A welding robot stands on a round pedestal. This piece tops the pedestal, carries the robot, closes its hollow base from below and holds a wire post behind it. Datum: robot axis and this piece's underside; +x points to the post.

- Robot foot: 520 across, flat, its seat 18 above the underside. Five M16 bolts on a 450 circle at 60, 120, 180, 240 and 300°; 12 mm dowel at 90° and a dowel with 10 mm shank at 270°, same circle.
- The base's opening is 360 across, and reaches out to radius 250 at about ±30°.
- Post foot: four M10 screws at x 593 ± 45, y ± 45; post with wire gear about 35 kg.
- Below: tube 406.4 across, and two webs 8 thick at y ± 112 to 120, out to x 645, all welded on.
- Tilting moment from the robot: about 2,600 N m at peak.
- Indoor, welding dust. 400 a year.

The piece must give a flat seat on top of a weldment. I laser cut it from 20 mm S235, weld it, and only then mill a ring 2 mm deep, from 350 to 544 across. Milled earlier, the seat would warp with the welds.

The ring leaves 18 mm, so the M16 threads go straight into the plate with over one diameter of engagement. If the robot tips away from the post, the two farthest bolts hold it over a lever of 260 + 112 = 372 mm: 2,600 / 0.372 / 2 = 3.5 kN each, a light load for M16.

The outline is a 530 mm disc with a tail 250 wide reaching x 660. That leaves 5 mm outside each web for the weld. Hollow corners of 60 mm radius join tail and disc. The middle stays solid and shuts the base. Dowel holes are reamed 0.03 under the pins for a press fit. Paint follows.

CAD program (FreeCAD, mm):

```python
"""Deck."""

import math
import FreeCAD as App
import Part
from FreeCAD import Vector

TIGHT = 0.03


def polar(r, degrees):
    return r * math.cos(math.radians(degrees)), r * math.sin(math.radians(degrees))


def corners(x, y, along, across):
    return [(x + i * along / 2, y + j * across / 2) for i, j in ((1, 1), (-1, 1), (-1, -1), (1, -1))]


def cut_holes(part, table):
    """Cuts a table of holes into the part."""
    cutters = []
    for points, top, d, depth in table.values():
        cutters += [Part.makeCylinder(d / 2, depth, Vector(x, y, top - depth)) for x, y in points]
    return part.cut(cutters)


def tangent(a, b):
    """The outward normal, in degrees, of the line that runs from circle a to circle b."""
    return math.degrees(math.atan2(b[1] - a[1], b[0] - a[0]) - math.acos((a[2] - b[2]) / math.dist(a[:2], b[:2])))


def outline(circles):
    """The face inside a band laid anticlockwise round circles (x, y, radius); a negative radius is a hollow."""
    edges, count = [], len(circles)
    on = lambda c, angle: Vector(c[0], c[1], 0) + Vector(*polar(c[2], angle), 0)
    for k, circle in enumerate(circles):
        after = circles[(k + 1) % count]
        come, go = tangent(circles[k - 1], circle), tangent(circle, after)
        turn = (go - come) % 360 - (360 if circle[2] < 0 else 0)
        edges += [
            Part.Arc(on(circle, come), on(circle, come + turn / 2), on(circle, go)).toShape(),
            Part.LineSegment(on(circle, go), on(after, go)).toShape(),
        ]
    return Part.Face(Part.Wire(edges))


STAND_PLATE = 20
DECK_SEAT, DECK_RING = 2, (350, 544)  # the robot's seat is milled flat after welding
FOOT_PCD = 450
FOOT_PIN_D = 12
DIAMOND_SHANK = 10
POST_X = 593
POST_BOLTS = 90
DECK_END = 660
DECK = [(0, 0, 265), (290, -185, -60), (DECK_END - 20, -105, 20), (DECK_END - 20, 105, 20), (290, 185, -60)]
FOOT_BOLTS, FOOT_PINS = [polar(FOOT_PCD / 2, 60 * k) for k in range(1, 6)], [polar(FOOT_PCD / 2, a) for a in (90, 270)]
DECK_UNDER = STAND_PLATE - DECK_SEAT
# points, top, diameter, depth
DECK_HOLES = {
    "foot bolts": (FOOT_BOLTS, DECK_UNDER, 16, DECK_UNDER),
    "dowel": (FOOT_PINS[:1], DECK_UNDER, FOOT_PIN_D - TIGHT, DECK_UNDER),
    "diamond pin": (FOOT_PINS[1:], DECK_UNDER, DIAMOND_SHANK - TIGHT, DECK_UNDER),
    "post screws": (corners(POST_X, 0, POST_BOLTS, POST_BOLTS), STAND_PLATE, 10, STAND_PLATE),
}

# it shuts the base from below
deck = outline(DECK).extrude(Vector(0, 0, STAND_PLATE))
ring = Part.makeCylinder(DECK_RING[1] / 2, DECK_SEAT, Vector(0, 0, DECK_UNDER))
ring = ring.cut(Part.makeCylinder(DECK_RING[0] / 2, DECK_SEAT, Vector(0, 0, DECK_UNDER)))
deck = deck.cut(ring)
deck = cut_holes(deck, DECK_HOLES)

result = deck.removeSplitter()
Part.show(result)
```
